An action camera of 160 g rides on the tail of our quadcopter, and this part holds it. The camera has two fingers 3.0 mm thick with 15 mm round ends, spaced to straddle a 3 mm prong, and is clamped by an M5 screw. The owner should need only one tool, so the thin M5 nut (8 mm across flats, 2.5 mm high) must not turn or get lost.

Datum: the deck's top face, on the centre line, y toward the tail. Two M3 screws go down through the deck into standoffs at (±12.7, 39.5). The deck ends at y = 62. Two battery leads, 4 mm thick, rise through the deck between y = 36 and 43, close to the centre line. Their opening in the deck, up to 11 mm wide, runs on to y = 52. Propeller discs turn below the screw's height and begin 22 mm to either side, so keep the screw short.

At full thrust the camera presses down with 14 N. Its weight can act 30 mm from the screw, so allow for 0.42 N m. It must survive crashes. 200 a year.

Holding 0.42 N m by friction needs real pressure on the fingers. With 500 N on four faces, a friction of 0.15 and a mean radius of 5 mm, the joint holds 1.5 N m.

The gaps are 3.1 mm for 3.0 mm fingers, so the outer prongs must bend in. At 4.8 mm thick they would hardly move. A 5 mm hole along each gap's floor leaves them on a neck of 1.6 mm. By estimate about 230 N then takes up the play; this is to be tested. Such a neck wants a strong alloy, so the part is milled from 7075-T6 and anodised.

The prongs have 15 mm round ends, with the screw's axis 12 mm above the deck. A hexagon trap 3 mm deep, with relieved corners, keeps the nut from turning in one outer prong, where it is glued in, so an M5 x 20 screw is long enough.

The base is 4 mm thick. It is notched at the front round the battery leads and runs back beneath the prongs, where it bears on the deck beside and behind the leads' opening.

The model, in FreeCAD:

```python
"""Tail mount."""

import math
import FreeCAD as App
import Part
from FreeCAD import Vector

M3_CLEAR = 3.2


def pair(x, y):
    return [(-x, y), (x, y)]


TAIL_POSTS = pair(12.7, 39.5)
MOUNT_T, PRONG_Y, PRONG_Z, PRONG_R, PRONG_HALF, PRONG_MID, PRONG_GAP, PRONG_HOLE, PRONG_ROOT, PRONG_FILLET = 4, 52.5, 12, 7.5, 9.4, 3, 3.1, 5.2, 3.2, 1
MOUNT_SIDE = [(6, 44, 3), (9, 40.5, 3), (10.5, 36, 2.5), (16.3, 36, 2.8), (16.3, 42, 3), (13.5, 58, 4), (10.5, 63.5, 2)]
FLEX_AT, FLEX_D = (5.3, 4.5), 5  # a hole along each gap's floor leaves the outer prong on a neck, which 230 N bend onto the finger
TRAP_FLATS, TRAP_DEEP, TRAP_RELIEF = 8.1, 3, 2.1  # holds the thin M5 nut


def rounded(corners):
    """A polygon through (x, y, radius) corners."""
    bends = []
    for before, (x, y, radius), after in zip(corners[-1:] + corners[:-1], corners, corners[1:] + corners[:1]):
        corner = Vector(x, y, 0)
        if not radius:
            bends.append((corner, None, corner))
            continue
        a = (Vector(before[0], before[1], 0) - corner).normalize()
        b = (Vector(after[0], after[1], 0) - corner).normalize()
        half = a.getAngle(b) / 2
        reach = radius / math.tan(half)
        middle = corner + (a + b).normalize() * (radius / math.sin(half) - radius)
        bends.append((corner + a * reach, middle, corner + b * reach))
    edges = []
    for (start, middle, end), following in zip(bends, bends[1:] + bends[:1]):
        if middle is not None:
            edges.append(Part.Arc(start, middle, end).toShape())
        edges.append(Part.LineSegment(end, following[0]).toShape())
    return Part.Face(Part.Wire(edges))


def about_y(side):
    """An outline from its right half."""
    return rounded(side + [(-x, y, r) for x, y, r in side[::-1] if x])


def side_point(y, z):
    return Vector(-2 * PRONG_HALF, y, z)


height = PRONG_Z + 2 * PRONG_R
mount = about_y(MOUNT_SIDE).extrude(Vector(0, 0, height))

# side view: the plate and the prongs, with rounded roots
low, high = PRONG_Y - PRONG_R, PRONG_Y + PRONG_R
root_top = MOUNT_T + PRONG_ROOT
bend = PRONG_ROOT * (1 - math.sqrt(0.5))
edges = Part.makePolygon([
    side_point(low - PRONG_ROOT, MOUNT_T),
    side_point(PRONG_Y - 3 * PRONG_R, MOUNT_T),
    side_point(PRONG_Y - 3 * PRONG_R, 0),
    side_point(PRONG_Y + 3 * PRONG_R, 0),
    side_point(PRONG_Y + 3 * PRONG_R, MOUNT_T),
    side_point(high + PRONG_ROOT, MOUNT_T),
]).Edges
edges += [
    Part.Arc(side_point(high + PRONG_ROOT, MOUNT_T), side_point(high + bend, MOUNT_T + bend), side_point(high, root_top)).toShape(),
    Part.LineSegment(side_point(high, root_top), side_point(high, PRONG_Z)).toShape(),
    Part.Arc(side_point(high, PRONG_Z), side_point(PRONG_Y, PRONG_Z + PRONG_R), side_point(low, PRONG_Z)).toShape(),
    Part.LineSegment(side_point(low, PRONG_Z), side_point(low, root_top)).toShape(),
    Part.Arc(side_point(low, root_top), side_point(low - bend, MOUNT_T + bend), side_point(low - PRONG_ROOT, MOUNT_T)).toShape(),
]
side = Part.Face(Part.Wire(edges)).extrude(Vector(4 * PRONG_HALF, 0, 0))
side = side.cut(Part.makeCylinder(PRONG_HOLE / 2, 4 * PRONG_HALF, side_point(PRONG_Y, PRONG_Z), Vector(1, 0, 0)))
mount = mount.common(side)

# front view: drawn in XY, then stood up
depth = 2 * PRONG_Y
front = about_y([(2 * PRONG_HALF, 0, 0), (2 * PRONG_HALF, MOUNT_T, 0), (PRONG_HALF, MOUNT_T, PRONG_FILLET), (PRONG_HALF, height, 0)])
front = front.extrude(Vector(0, 0, -depth))
gap = Part.makeBox(PRONG_GAP, height, depth, Vector(-PRONG_MID / 2 - PRONG_GAP, MOUNT_T, -depth))
gap = gap.fuse(Part.makeCylinder(FLEX_D / 2, depth, Vector(-FLEX_AT[0], FLEX_AT[1], -depth)))
front = front.cut(gap).cut(gap.mirror(Vector(0, 0, 0), Vector(1, 0, 0)))
front.rotate(Vector(0, 0, 0), Vector(1, 0, 0), 90)
mount = mount.common(front)

# the nut's trap, with holes that clear its corners
corner = TRAP_FLATS / math.sqrt(3)
hexagon = [Vector(corner * math.cos(math.radians(60 * k)), corner * math.sin(math.radians(60 * k)), 0) for k in range(6)]
trap = Part.Face(Part.makePolygon(hexagon + hexagon[:1])).extrude(Vector(0, 0, TRAP_DEEP))
relief = Part.makeCylinder(TRAP_RELIEF / 2, TRAP_DEEP, Vector(0.4 * TRAP_RELIEF - corner, 0, 0))
trap = trap.multiFuse([relief.rotated(Vector(0, 0, 0), Vector(0, 0, 1), 60 * k) for k in range(6)]).removeSplitter()
trap.Placement = App.Placement(Vector(PRONG_HALF - TRAP_DEEP, PRONG_Y, PRONG_Z), App.Rotation(Vector(1, 1, 1), 120))
mount = mount.cut(trap)

for x, y in TAIL_POSTS:
    mount = mount.cut(Part.makeCylinder(M3_CLEAR / 2, height + 2, Vector(x, y, -1)))

result = mount.removeSplitter()
Part.show(result)
```
